A pneumatic gripper holds turned shafts between V-shaped pads. This part joins a pad to a gripper jaw; each robot has four, so 1,600 are needed a year.

Distances run outward from the line of the jaw's screws:
- Jaw: flat face 24 mm wide, ending at 10 mm, with two M4 threads 12 mm apart. The gripper's body begins 10 mm behind the line.
- Pad: centre at 53 mm; its back is 36 mm wide along this part and lies in the plane of the jaw's face. It has two M4 threads 16 mm apart.
- The pad must stay square to the jaw after a change, by hand, without measuring.
- Grip: up to 355 N at the pad, pushing it away from the jaw's plane.
- Nothing may stand out at the back, which passes close to a lathe chuck.
- Oil and chips.

The grip bends the finger most at the jaw's screws: 355 N x 53 mm = 18.8 N m. A bar 30 mm wide and 12 mm thick has a section modulus of about 284 mm³ there, after slot and screw holes, so the stress is 66 MPa. That suits 6061-T6, which keeps the moving mass low.

Screws alone would let the pad twist. So the finger has a 24.2 mm slot that fits over the jaw and a 36.2 mm groove across it for the pad, both 2 mm deep. With 0.2 mm of play they go together by hand and still set the pad square. The jaw slot runs on past the jaw's end, so its 5.5 mm corners stay clear.

All four M4 heads sink 1 mm below the back. The finger is 82 mm long and starts 2 mm clear of the gripper's body. It is milled from both faces, then tumbled.

The part in build123d (millimetres):

```python
"""Finger. y runs outward from its inner end, so the line of the jaw's screws is at y = 8. The jaw's face and the pad's back lie at z = 2, and the finger's back at z = 12."""

import math
from collections import namedtuple
from build123d import *

LEAD = 0.5  # lead-in chamfer of seats and spigots
PITCH = {3: 0.5, 4: 0.7, 5: 0.8, 6: 1, 8: 1.25, 10: 1.5, 12: 1.75}
TAP_DRILL = {3: 2.5, 4: 3.3, 5: 4.2, 6: 5, 8: 6.8, 10: 8.5, 12: 10.2}
CLEAR = {3: 3.4, 4: 4.5, 5: 5.5, 6: 6.6, 8: 9, 10: 11, 12: 14}
SINK = {3: 6.5, 4: 8, 5: 10, 6: 11, 8: 15, 10: 19}


def point(axis, level, a=0, b=0):
    return Vector({"X": (level, a, b), "Y": (a, level, b), "Z": (a, b, level)}[axis[-1]])


def sign(side):
    return -1 if side[0] == "-" else 1


def spot(side, level, a=0, b=0):
    """A place on the face that looks toward side ("-Y"), with its z pointing out of the face."""
    return Location(Plane(point(side, level, a, b), x_dir=(0, 1, 0) if side[1] == "X" else (1, 0, 0), z_dir=point(side, sign(side))))


def grid(first, second):
    return [(a, b) for a in first for b in second]


def both(value, about=0):
    return (about - value, about + value)


def oblong(a0, a1, b0, b1, r):
    return [(a0 + r, b0 + r, r), (a1 - r, b0 + r, r), (a1 - r, b1 - r, r), (a0 + r, b1 - r, r)]


def inset(outline, by):
    return [(a, b, r - by) for a, b, r in outline]


def arcs(outline):
    """An outline is a list of circles (a, b, radius) with a string drawn round them. This gives the start, middle and end of the string's arc on each circle."""
    def normal(c0, c1):
        return math.atan2(c1[1] - c0[1], c1[0] - c0[0]) - math.acos((c0[2] - c1[2]) / math.dist(c0[:2], c1[:2]))
    for before, (a, b, r), after in zip(outline[-1:] + outline[:-1], outline, outline[1:] + outline[:1]):
        start, end = normal(before, (a, b, r)), normal((a, b, r), after)
        sweep = (end - start) % math.tau - (math.tau if r < 0 else 0)
        yield [(a + r * math.cos(start + f * sweep), b + r * math.sin(start + f * sweep)) for f in (0, 0.5, 1)]


def loop(outline, axis="Z", level=0):
    if len(outline) == 1:
        a, b, r = outline[0]
        return Wire.make_circle(r, Plane(spot("+" + axis[-1], level, a, b)))
    spans, edges = [[point(axis, level, *p) for p in arc] for arc in arcs(outline)], []
    for arc, following in zip(spans, spans[1:] + spans[:1]):
        if (arc[0] - arc[2]).length > 1e-6:
            edges.append(Edge.make_three_point_arc(*arc))
        edges.append(Edge.make_line(arc[2], following[0]))
    return Wire(edges)


def prism(outline, axis, start, end):
    return Solid.extrude(Face(loop(outline, axis, start)), point(axis, end - start))


def rod(d, axis, start, end, at=(0, 0)):
    return prism([(*at, d / 2)], axis, start, end)


def tapered(outline, axis, levels, edges=()):
    """A body through (level, inset) stations; edges are (level, fillet radius)."""
    body = Solid.make_loft([loop(inset(outline, by), axis, level) for level, by in levels], ruled=True)
    way = {"X": Axis.X, "Y": Axis.Y, "Z": Axis.Z}[axis[-1]]
    for level, radius in edges:
        body = body.fillet(radius, body.faces().filter_by(way).filter_by_position(way, level - 0.01, level + 0.01)[0].edges())
    return body


Facing = namedtuple("Facing", "side level outline over band", defaults=(5, 0))  # an open face; band: only a rim so wide is metal
Seat = namedtuple("Seat", "side level outline over band", defaults=(5, 0))  # a sunk face with walls
BackFace = namedtuple("BackFace", "side level d over")  # faced through a bore, from the side that it looks away from
Bore = namedtuple("Bore", "side top depth d cored at lead", defaults=(0, (0, 0), LEAD))  # cored: the diameter as cast
Drilled = namedtuple("Drilled", "side top d at depth")
Reamed = namedtuple("Reamed", "side top d at depth through", defaults=(False,))  # H7
Track = namedtuple("Track", "side top depth radius width half")  # a slot round Z, half degrees to each side of x
Sunk = namedtuple("Sunk", "side level d at over")  # a counterbore or spot face down to level


def tap_hole_depth(cut):
    return cut.depth + (0 if cut.through else 4 * PITCH[cut.m])


def track_loop(cut):
    first, middle, last = (Pos(0, 0, cut.top - cut.depth) * Rot(0, 0, angle) * Pos(cut.radius, 0) for angle in (-cut.half, 0, cut.half))
    h = cut.width / 2
    spans = [[first * Pos(h, 0), middle * Pos(h, 0), last * Pos(h, 0)], [last * Pos(h, 0), last * Pos(0, h), last * Pos(-h, 0)],
             [last * Pos(-h, 0), middle * Pos(-h, 0), first * Pos(-h, 0)], [first * Pos(-h, 0), first * Pos(0, -h), first * Pos(h, 0)]]
    return Wire([Edge.make_three_point_arc(*[place.position for place in span]) for span in spans])


def cutters(cut):
    s, side = sign(cut.side), cut.side
    if isinstance(cut, Track):
        return [Solid.extrude(Face(track_loop(cut)), (0, 0, cut.depth + 1))]
    if isinstance(cut, (Facing, Seat)):
        return [prism(inset(cut.outline, -6 * isinstance(cut, Facing)), side, cut.level, cut.level + s * cut.over)]
    if isinstance(cut, BackFace):
        return [rod(cut.d, side, cut.level, cut.level - s * cut.over)]
    if isinstance(cut, Bore):
        lead = [(cut.top - s * cut.lead, 0), (cut.top, -cut.lead), (cut.top + s * 0.01, -cut.lead)] if cut.lead else [(cut.top + s * 0.01, 0)]
        return [tapered([(*cut.at, cut.d / 2)], side, [(cut.top - s * cut.depth, 0), *lead])]
    if isinstance(cut, Sunk):
        return [rod(cut.d, side, cut.level, cut.level + s * cut.over, at) for at in cut.at]
    if isinstance(cut, Drilled):
        return [rod(cut.d, side, cut.top + s, cut.top - s * cut.depth, at) for at in cut.at]
    if isinstance(cut, Reamed):
        pilots = [rod(cut.d - 0.2, side, cut.top - s * cut.depth, cut.top - s * (cut.depth + 1), at) for at in cut.at if not cut.through]
        return cutters(Drilled(*cut[:5])) + pilots
    holes = [rod(cut.m, side, cut.top + s, cut.top - s * cut.depth, at) for at in cut.at]
    return holes + [rod(TAP_DRILL[cut.m], side, cut.top - s * cut.depth, cut.top - s * tap_hole_depth(cut), at) for at in cut.at if not cut.through]


def machine(cuts):
    """Cuts faces, seats, bores and holes into the part that is being built."""
    for cut in cuts:
        add(cutters(cut), mode=Mode.SUBTRACT)


def screwed(side, level, m, at, depth, over):
    """Counterbored clearance holes; the heads bear on level."""
    return [Sunk(side, level, SINK[m], at, over), Drilled(side, level, CLEAR[m], at, depth)]


Plate = namedtuple("Plate", "outline thickness windows cuts", defaults=((), ()))
JAW_H = 20
JAW_W = 24
PAD_HALF = 18
FINGER_SCREWS, PAD_AT, PAD_SCREWS, FINGER_KEY, KEY_PLAY = grid(both(6), [8]), 61, both(8), 2, 0.2
FINGER = Plate(oblong(*both(15), 0, 82, 3), 10 + FINGER_KEY,
               cuts=[*screwed("+Z", 5 + FINGER_KEY, 4, FINGER_SCREWS, 5, 6), *screwed("+Z", 5 + FINGER_KEY, 4, grid(PAD_SCREWS, [PAD_AT]), 5, 6),
                     Seat("-Z", FINGER_KEY, oblong(*both((JAW_W + KEY_PLAY) / 2), -8, JAW_H + 4, 5.5), FINGER_KEY),  # a slot keys it to the jaw, and a groove the pad to it
                     Seat("-Z", FINGER_KEY, oblong(*both(22), *both(PAD_HALF + KEY_PLAY / 2, PAD_AT), 5.5), FINGER_KEY)])
piece = FINGER

with BuildPart() as part:
    extrude(Face(loop(piece.outline), [loop(window) for window in piece.windows]), piece.thickness, dir=(0, 0, 1))
    machine(piece.cuts)

result = part.part
```
